- Front half of a robot's forearm. It carries the wrist at both ends of the bend axis, with the bend drive inside.
- Datum: wrist centre; x back along the forearm, y along the bend axis, z up.
- Forearm tube: face x = 244, spigot 94, 16 M5 on 123 mm, one 5 mm dowel.
- Bend reducer: face y = −79, nose 76 mm, 12 M4 on 89 mm; it has its own bearing. Support bearing 75 × 95 × 10 on the other side, from y = 73 to 83.
- Wrist: 132 mm wide over its bosses, swings 110° either way.
- Motor: axis x = 150, face y = −108, 60 mm square, on a sliding plate; belt to the reducer.
- Twelve M5 screws inside the tube, at its rear end, on a 68 mm circle with 8.5 mm heads, are driven from the wrist's side.
- Leads and two air hoses pass inside; covers with M5 screws close both outer sides.
- Air plate on top, for the hoses' outlets: 44 mm along x by 64 mm, centred on x = 134, its gasket on a pad at z = 70; window 22 × 42 mm, four M4 on 32 × 52 mm.
- Tie for the leads: one M5 in the support bearing's cheek, at x = 76, y = 83.
- 300 N at the flange, 170 mm ahead. Every kilogram loads the shoulder. Light alloys can't be heat treated in-house.
- 300 a year.

This is a hollow shape with rooms for belt, motor and leads, far out on the arm, so it is a cored sand casting in A356. The foundry treats it to T6 for the sake of its many small threads. Walls are 6 to 10 mm, and 14 mm in the support bearing's cheek, with 13 mm rims where covers are screwed on.

The cheeks stand 138 mm apart at the axis, 3 mm clear of the wrist on either side, and open outward for draft. A cross tube joins them behind the wrist. A 77 mm opening through it faces the forearm: the hidden screws measure 68 + 8.5 = 76.5 mm over their heads, so they and their driver pass. A press-in cap closes it afterwards.

The reducer's own bearing locates the wrist. The support bearing's seat is therefore bored 0.03 mm over size and 0.5 mm deeper than needed, so its ring finds its place and doesn't fight the reducer.

A 14 mm ledge carries the motor plate, with a window for the motor's body.

The part in FreeCAD (millimetres):

```python
"""Forearm fork."""

import math
import FreeCAD as App
import Part
from FreeCAD import Vector

NEAR, FAR, REAR, FRONT, ABOVE, BELOW = Vector(0, -1, 0), Vector(0, 1, 0), Vector(1, 0, 0), Vector(-1, 0, 0), Vector(0, 0, 1), Vector(0, 0, -1)
PITCH = {3: 0.5, 4: 0.7, 5: 0.8, 6: 1, 8: 1.25, 10: 1.5, 12: 1.75, 16: 2}
TAP_DRILL = {3: 2.5, 4: 3.3, 5: 4.2, 6: 5, 8: 6.8, 10: 8.5, 12: 10.2, 16: 14}
DOWEL_TIGHT = -0.02
LEAD, SEAL_LEAD = 0.5, 1  # lead-in chamfers: of any seat, and of the one that the press-in cap enters
DRAFT = 1.5
GASKET = 1
ZERO_SLOT = (5, 3, 22)  # width, depth and run; a gauge plate enters the two slots of a joint at its zero
TIE_EYE_T = 1.9


class Screws:
    """A group of cap screws: the places where their heads bear, thread, length, and the thickness that they clamp."""

    def __init__(self, places, m, length, grip):
        self.places = places
        self.m = m
        self.length = length
        self.grip = grip

    def on(self, at):
        return Screws([at * place for place in self.places], self.m, self.length, self.grip)

    @property
    def mouths(self):
        return [place * rise(-self.grip) for place in self.places]

    @property
    def pitch(self):
        return PITCH[self.m]

    @property
    def tap_drill(self):
        return TAP_DRILL[self.m]

    @property
    def depth(self):
        return math.ceil(self.length - self.grip + 2 * self.pitch)


class Reducer:
    """A reducer: its flange from z = 0 up, its nose and output above."""

    def __init__(self, od, flange, nose, out_z):
        self.od = od
        self.flange = flange
        self.nose = nose
        self.out_z = out_z


def polar(r, angle):
    return r * math.cos(math.radians(angle)), r * math.sin(math.radians(angle))


def ring(pcd, count, z, start=0):
    return [(*polar(pcd / 2, start + 360 * k / count), z) for k in range(count)]


def grid(xs, ys, zs):
    return [(x, y, z) for x in xs for y in ys for z in zs]


def toward(way, points):
    return [App.Placement(Vector(*point), App.Rotation(Vector(0, 0, 1), way)) for point in points]


def frame(origin, z_dir, x_dir):
    return App.Placement(Vector(*origin), App.Rotation(x_dir, z_dir.cross(x_dir), z_dir, "ZXY"))


def rise(z):
    """A shift along the z axis of a frame."""
    return App.Placement(Vector(0, 0, z), App.Rotation())


TIE_SCREW = Screws([rise(TIE_EYE_T)], 5, 10, TIE_EYE_T)
FOREARM_L = 540
J4 = Reducer(130, 33, 102, 42)
J5 = Reducer(100, 9, 76, 24)
PANEL_T = 4.76
ROLL_X = -184
NECK_X, NECK_R, NECK_PILOT, NECK_BORE = 244, 68, 94, 86
SPOOL_FLANGE_T = 7
SPOOL_SPIGOT = 4
SPOOL_L = FOREARM_L + ROLL_X - J4.out_z - NECK_X
CHEEK_R, CHEEK_L, NEAR_RIM_Y, FAR_RIM_Y, FORK_GAP, FORK_WALL, CHEEK_RIM = 66, 150, -135, 102, 69, 6, 13
NECK = [(140, 97, 60), (190, 87, 63), (218, 72, 65), (234, NECK_R, NECK_R)]  # x, half width, half height
BEND_SEAT_Y, BEND_MOTOR_Y, LEDGE_X, LEDGE_T, WINDOW = -79, -108, 98, 14, (153, 86, 66)
BEARING, BEARING_Y, BEARING_WALL_Y, BEARING_SHOULDER = (75, 95, 10), 73, 83, 89  # 6815
BEARING_SEAT, BEARING_FLOAT = BEARING[1] + 0.03, 0.5  # the outer ring slides to its place, so that it doesn't fight the reducer's bearing
MOTOR_PLATE_T = 6.35
SLOT_WASHER = (5.3, 15, 2)  # DIN 7349, bridges a slot of the motor plate: bore, outside, thickness
ACCESS_X, ACCESS_BOSS, ACCESS_D, ACCESS_CORED, END_CAP = 88, (90, 14), 77, 72, (80, 10)  # a capped opening between the cheeks, for the driver of the twelve screws inside the tube
ACCESS_AT = frame((ACCESS_X, 0, 0), FRONT, ABOVE)
FOREARM_TIE_AT = frame((76, BEARING_WALL_Y, 0), FAR, REAR)
FORK_ZERO = frame((-CHEEK_R, FORK_GAP + 11, 0), FRONT, NEAR)
NECK_PCD, NECK_PIN, NECK_PIN_L = 123, 5, 16  # the dowel clocks the fork on the tube
COVER_SCREW_R = 58.5
SIDE_SEAT = 6
AIR_PAD_X = 134
AIR_PAD_Z = 70
AIR_PLATE = (44, 64)
AIR_WINDOW = (22, 42)
J4_ON_FOREARM = frame((FOREARM_L + ROLL_X, 0, 0), FRONT, ABOVE)
SPOOL_AT = J4_ON_FOREARM * rise(J4.out_z)
J5_AT = frame((0, BEND_SEAT_Y - J5.flange, 0), FAR, REAR)
MOTOR_5_AT = frame((CHEEK_L, BEND_MOTOR_Y, 0), NEAR, REAR)
COVERS_AT = [frame((0, NEAR_RIM_Y - GASKET, 0), NEAR, REAR), frame((0, FAR_RIM_Y + GASKET, 0), FAR, REAR)]
AIR_PAD_AT = App.Placement(Vector(AIR_PAD_X, 0, AIR_PAD_Z), App.Rotation())
AIR_GASKET = 2
AIR_PLATE_AT = AIR_PAD_AT * rise(AIR_GASKET)
NECK_SCREWS = Screws(toward(BELOW, ring(NECK_PCD, 16, SPOOL_L - SPOOL_FLANGE_T, 11.25)), 5, 16, SPOOL_FLANGE_T)
NECK_PIN_AT = frame((0, NECK_PCD / 2, SPOOL_L - SPOOL_FLANGE_T), BELOW, REAR)
NECK_PIN_HOLE, NECK_PIN_DEPTH = SPOOL_AT * NECK_PIN_AT * rise(-SPOOL_FLANGE_T), NECK_PIN_L - SPOOL_FLANGE_T + 2
J5_CASE_SCREWS = Screws(toward(BELOW, ring(89, 12, 0, 15)), 4, 16, J5.flange)
MOTOR_PLATE_SCREWS = Screws(toward(ABOVE, grid((-36, 4), (-40, 40), [MOTOR_PLATE_T + SLOT_WASHER[2]])), 5, 20, MOTOR_PLATE_T + SLOT_WASHER[2])
COVER_SCREWS = Screws(toward(ABOVE, grid((24, CHEEK_L - 24), (-COVER_SCREW_R, COVER_SCREW_R), [SIDE_SEAT]) + grid((-COVER_SCREW_R, CHEEK_L + COVER_SCREW_R), [0], [SIDE_SEAT])), 5, 16, SIDE_SEAT + GASKET)
AIR_PLATE_SCREWS = Screws(toward(ABOVE, grid((-16, 16), (-26, 26), [PANEL_T])), 4, 12, PANEL_T + AIR_GASKET)


def cylinder(at, r, low, high):
    """A cylinder about the z axis of a frame, from z = low to z = high."""
    return Part.makeCylinder(r, high - low, at.multVec(Vector(0, 0, low)), at.Rotation.multVec(Vector(0, 0, 1)))


def turn(points, at):
    """Revolves (radius, z) points about the z axis of a frame."""
    outline = Part.makePolygon([Vector(r, 0, z) for r, z in points + points[:1]])
    return Part.Face(outline).revolve(Vector(0, 0, 0), Vector(0, 0, 1), 360).transformed(at.toMatrix())


def drill(shape, places, d, depth):
    return shape.cut([cylinder(place, d / 2, -depth, 0) for place in places])


def seat(shape, place, d, depth, lead=LEAD):
    """A bored seat with its lead-in."""
    return shape.cut(turn([(0, 1), (d / 2 + lead, 1), (d / 2 + lead, 0), (d / 2, -lead), (d / 2, -depth), (0, -depth)], place))


def tap(shape, screws, through=0):
    shape = drill(shape, screws.mouths, screws.m, through or screws.depth)
    if not through:
        shape = drill(shape, screws.mouths, screws.tap_drill, screws.depth + 2 * screws.pitch)
    return shape


def stadium(at, length, r, height):
    """A block with round ends, centred on the origin of a frame and on x = length."""
    outline = Part.Wire([
        Part.LineSegment(Vector(0, -r, 0), Vector(length, -r, 0)).toShape(),
        Part.Arc(Vector(length, -r, 0), Vector(length + r, 0, 0), Vector(length, r, 0)).toShape(),
        Part.LineSegment(Vector(length, r, 0), Vector(0, r, 0)).toShape(),
        Part.Arc(Vector(0, r, 0), Vector(-r, 0, 0), Vector(0, -r, 0)).toShape(),
    ])
    return Part.Face(outline).extrude(Vector(0, 0, height)).transformed(at.toMatrix())


def zero_slot(shape, place):
    """Its round end lies at the place, and it runs out along x."""
    width, depth, run = ZERO_SLOT
    return shape.cut(stadium(place * rise(-depth), run, width / 2, 2 * depth))


def cheek(r, low, high):
    """A block with the outline of a cheek of the forearm, from y = low to y = high."""
    return stadium(frame((0, low, 0), FAR, REAR), CHEEK_L, r, high - low)


def rounded_rectangle(at, width, height, r):
    x, y, c = width / 2, height / 2, r * (1 - math.sqrt(0.5))
    corners = [
        [Vector(x - r, -y, 0), Vector(x - c, c - y, 0), Vector(x, r - y, 0)],
        [Vector(x, y - r, 0), Vector(x - c, y - c, 0), Vector(x - r, y, 0)],
        [Vector(r - x, y, 0), Vector(c - x, y - c, 0), Vector(-x, y - r, 0)],
        [Vector(-x, r - y, 0), Vector(c - x, c - y, 0), Vector(r - x, -y, 0)],
    ]
    edges = []
    for corner, following in zip(corners, corners[1:] + corners[:1]):
        edges.append(Part.Arc(*corner).toShape())
        edges.append(Part.LineSegment(corner[2], following[0]).toShape())
    return Part.Wire(edges).transformed(at.toMatrix())


def fork_gap(half, r):
    """The room between the cheeks, round the cross tube; it opens upward and downward for draft."""
    wide = half + 2 * CHEEK_R * math.tan(math.radians(DRAFT))
    points = [(-half, 0), (-wide, -2 * CHEEK_R), (wide, -2 * CHEEK_R), (half, 0), (wide, 2 * CHEEK_R), (-wide, 2 * CHEEK_R), (-half, 0)]
    outline = Part.makePolygon([Vector(CHEEK_L - 12, y, z) for y, z in points])
    gap = Part.Face(outline).extrude(Vector(-2 * CHEEK_L, 0, 0))
    return gap.cut(cylinder(TUBE_AT, r, -FAR_RIM_Y, FAR_RIM_Y))


def neck_sections(inset):
    sections = []
    for x, wide, high in NECK:
        ellipse = Part.Ellipse(Vector(x, wide - inset + 0.01, 0), Vector(x, 0, high - inset), Vector(x, 0, 0))
        sections.append(Part.Wire([ellipse.toShape()]))
    return sections


def neck_loft(sections):
    return Part.makeLoft(sections, True, False, False, 8)


NECK_AT = frame((NECK_X, 0, 0), REAR, ABOVE)
TUBE_AT = frame((CHEEK_L, 0, 0), FAR, REAR)


def fork_form():
    form = cheek(CHEEK_R, NEAR_RIM_Y, FAR_RIM_Y).fuse(neck_loft(neck_sections(0)))
    # the edges where the neck leaves the round end of the cheeks
    root = [
        e for e in form.Edges
        if e.BoundBox.XMin > CHEEK_L + 5 and e.BoundBox.XMax < NECK[-1][0] - 4
        and e.BoundBox.YMin > -100 and e.BoundBox.YMax < 100
    ]
    form = form.makeFillet(20, root)
    form = form.cut(fork_gap(FORK_GAP, CHEEK_R - 2))
    form = form.fuse(cylinder(ACCESS_AT, ACCESS_BOSS[0] / 2, -30, 0))
    form = form.cut(cylinder(ACCESS_AT, ACCESS_BOSS[0] / 2, 0, 4))
    form = form.fuse(turn([(0, 0), (NECK_R + 0.3, 0), (NECK_R + 0.3, -11), (NECK_R - 8, -16), (0, -16)], NECK_AT))
    width, height = AIR_PLATE[0] + 2, AIR_PLATE[1] + 2
    spread = 20 * math.tan(math.radians(3))
    pad = Part.makeLoft([
        rounded_rectangle(AIR_PAD_AT, width, height, 6),
        rounded_rectangle(AIR_PAD_AT * rise(-20), width + 2 * spread, height + 2 * spread, 6 + spread),
    ], True, True)
    return form.fuse(pad)


def fork_core():
    core = cheek(CHEEK_R - FORK_WALL - 1, NEAR_RIM_Y + 16, FAR_RIM_Y - 16)
    core = core.fuse(cheek(CHEEK_R - CHEEK_RIM, NEAR_RIM_Y, FAR_RIM_Y))
    # the cheeks' inner walls and the cross tube
    walls = Part.makeBox(2 * CHEEK_L, BEARING_WALL_Y - BEND_SEAT_Y - 1, 3 * CHEEK_R, Vector(-CHEEK_L - 12, BEND_SEAT_Y + 1, -1.5 * CHEEK_R))
    walls = walls.cut(cylinder(TUBE_AT, CHEEK_R - FORK_WALL - 2, -FAR_RIM_Y, FAR_RIM_Y))
    core = core.cut(walls)
    # ledge for the motor plate
    ledge = Part.makeBox(CHEEK_L, LEDGE_T, 3 * CHEEK_R, Vector(LEDGE_X, BEND_MOTOR_Y, -1.5 * CHEEK_R))
    window = rounded_rectangle(frame((WINDOW[0], BEND_MOTOR_Y, 0), FAR, REAR), WINDOW[1], WINDOW[2], 8)
    ledge = ledge.cut(Part.Face(window).extrude(Vector(0, LEDGE_T, 0)))
    core = core.cut(ledge)
    # the reducer's seat
    core = core.cut(cylinder(J5_AT, J5.od / 2 + 1, J5.flange, J5.flange + 6))
    core = core.fuse(neck_loft(neck_sections(FORK_WALL + 2)[:3]))
    core = core.fuse(cylinder(NECK_AT, NECK_BORE / 2, -40, 0))
    bend = frame((0, 0, 0), FAR, REAR)
    core = core.fuse(cylinder(bend, J5.nose / 2 - 3, NEAR_RIM_Y, 0))
    core = core.fuse(cylinder(bend, BEARING_SHOULDER / 2 - 3, 0, FAR_RIM_Y))
    core = core.cut(fork_gap(FORK_GAP - 1, CHEEK_R - 2))
    core = core.cut(cylinder(ACCESS_AT, ACCESS_BOSS[0] / 2, -ACCESS_BOSS[1], 0))
    core = core.fuse(cylinder(ACCESS_AT, ACCESS_CORED / 2, -30, 0))
    air = Part.Face(rounded_rectangle(AIR_PAD_AT, AIR_WINDOW[0], AIR_WINDOW[1], 7))
    return core.fuse(air.extrude(Vector(0, 0, -24)))


part = fork_form().cut(fork_core())
part = seat(part, NECK_AT, NECK_PILOT, SPOOL_SPIGOT + 1)
part = tap(part, NECK_SCREWS.on(SPOOL_AT))
part = drill(part, [NECK_PIN_HOLE], NECK_PIN + DOWEL_TIGHT, NECK_PIN_DEPTH)
part = seat(part, ACCESS_AT, END_CAP[0], END_CAP[1] + 1, SEAL_LEAD)
part = drill(part, [ACCESS_AT], ACCESS_D, 24)
part = zero_slot(part, FORK_ZERO)
part = tap(part, TIE_SCREW.on(FOREARM_TIE_AT))
part = seat(part, frame((0, BEND_SEAT_Y, 0), NEAR, REAR), J5.nose, 14)
part = tap(part, J5_CASE_SCREWS.on(J5_AT), 11)
part = tap(part, MOTOR_PLATE_SCREWS.on(MOTOR_5_AT), LEDGE_T)
support = frame((0, BEARING_WALL_Y, 0), FAR, REAR)
part = seat(part, support, BEARING_SEAT, BEARING_WALL_Y - BEARING_Y + BEARING_FLOAT)
part = drill(part, [support], BEARING_SHOULDER, 20)
for at in COVERS_AT:
    part = tap(part, COVER_SCREWS.on(at))
part = tap(part, AIR_PLATE_SCREWS.on(AIR_PLATE_AT))

result = part.removeSplitter()
Part.show(result)
```
